- Softens the blow when a robot's shoulder axis overruns and its steel stop strikes a fixed block, from either side.
- The stop's nose is 16 mm wide and 18 mm high with 2.5 mm corners. It stands 24 mm out of a wider foot. Datum: the nose's tip. The buffer is glued to the nose.
- The struck block overlaps the last 14 mm of the nose and has 5 mm of rubber of its own.
- At the end of normal travel about 19 mm is free between the nose's flank and that block's rubber. There must be no contact in normal work.
- Push at peak drive torque: 1,500 N m at 117 mm radius, about 13 kN. A full-speed crash brings an estimated 223 J, and the steel may then bend.
- Grease, dust, splashes.
- Yearly need: 1,000.

Both flanks of the nose can be struck, so one piece wraps the tip and covers both. Nitrile stands the grease. At 90 Shore A it is hard enough to slow the arm before the steel takes over. It is pressed in a simple two-part mould.

Each flank carries 15 mm of rubber. That leaves 4 to 5 mm of the free 19, so normal travel never touches it, and it still gives the longest squeeze that fits. A 2 mm web across the tip joins the two flanks; nothing strikes there.

The buffer reaches 20 mm back from the tip, past the 14 mm overlap, and stops 4 mm short of the foot so that squeezed rubber has somewhere to go. It is 16 mm high on the 18 mm nose, which leaves 1 mm clear above and below. The outer corners have a 2.5 mm radius.

CAD program (CadQuery, mm):

```python
"""Dog buffer. X runs along the steel stop from the back of its foot; the nose's tip lies at X = 80. Z = 0 is the buffer's underside, 1 mm above the nose's."""

import cadquery as cq


class Dog:
    """A steel stop whose nose bends in a crash."""

    def __init__(self, foot, long, nose, rubber, rubber_from):
        self.foot = foot  # length and width
        self.long = long
        self.nose = nose  # width
        self.rubber = rubber  # on each flank of the nose
        self.rubber_from = rubber_from


DOG_FOOT = (56, 60)
DOG_HIGH = 18
DOG_CORNER = 2.5
BUFFER_END = 2
J2_DOG = Dog(DOG_FOOT, 80, 16, 15, 60)

dog = J2_DOG
high = DOG_HIGH - 2

nose = (
    cq.Workplane("XY", origin=(dog.foot[0], 0, 0))
    .box(dog.long - dog.foot[0], dog.nose, high, centered=(False, True, False))
    .edges("|Z and >X")
    .fillet(DOG_CORNER)
)

buffer = (
    cq.Workplane("XY", origin=(dog.rubber_from, 0, 0))
    .box(dog.long + BUFFER_END - dog.rubber_from, dog.nose + 2 * dog.rubber, high, centered=(False, True, False))
    .edges("|Z")
    .fillet(DOG_CORNER)
    .cut(nose)
)

result = buffer
```
